The suction deck of a cutting table draws its air through a distribution tube, and one blower hose leaves that tube from below. This part connects the hose to the tube.

- Tube: aluminium 6063, 80 mm square with 6 mm walls. Its flat underside takes the part, centred on the 80 mm width. The hole in the tube is made to suit.
- Hose: 60 mm bore, pushed on from below and hanging in a free curve to a blower that stands on the floor.
- Air: 145 m³/h at up to 160 mbar below atmosphere. The joint with the tube must be airtight and permanent.
- The loss in the part should be negligible beside 160 mbar.
- Dry indoor air with some paper dust.
- Yearly need: 120.

The hose fixes the outside at 60 mm. A 3 mm wall leaves a 54 mm way, where 145 m³/h flows at 17.6 m/s. Its dynamic pressure is about 2 mbar, little beside 160.

The part is welded to the tube, so it is aluminium too, 6061-T6. A flange 76 in diameter and 3 thick lies flat on the underside and leaves 2 mm to each edge of the 80 mm tube for the weld bead.

At 35 mm overall, 32 of the spigot remain for the hose. A 1 mm chamfer at its end leads the hose on, and a 1 mm radius joins spigot and flange.

Every surface is round about one axis, so it is turned from bar. A casting would need a pattern for 120 small pieces a year and would still have to be machined.

The model, in CadQuery:

```python
"""Outlet spigot, drawn upside down: z = 0 is the tube's underside, and z points down toward the hose."""

import cadquery as cq

SPIGOT_L = 35
OUTLET_D = 54
OUTLET_HOSE = 60
OUTLET_FLANGE = 76

way = OUTLET_D
hose = OUTLET_HOSE
flange = OUTLET_FLANGE

result = (
    cq.Workplane("XZ")
    .moveTo(way / 2 + 0.5, 0)
    .lineTo(flange / 2, 0)
    .lineTo(flange / 2, 3 - 0.5)
    .lineTo(flange / 2 - 0.5, 3)
    .lineTo(hose / 2 + 1, 3)
    .tangentArcPoint((hose / 2, 3 + 1), relative=False)
    .lineTo(hose / 2, SPIGOT_L - 1)
    .lineTo(hose / 2 - 1, SPIGOT_L)
    .lineTo(way / 2 + 0.5, SPIGOT_L)
    .lineTo(way / 2, SPIGOT_L - 0.5)
    .lineTo(way / 2, 0.5)
    .close()
    .revolve(360, (0, 0), (0, 1))
)
```
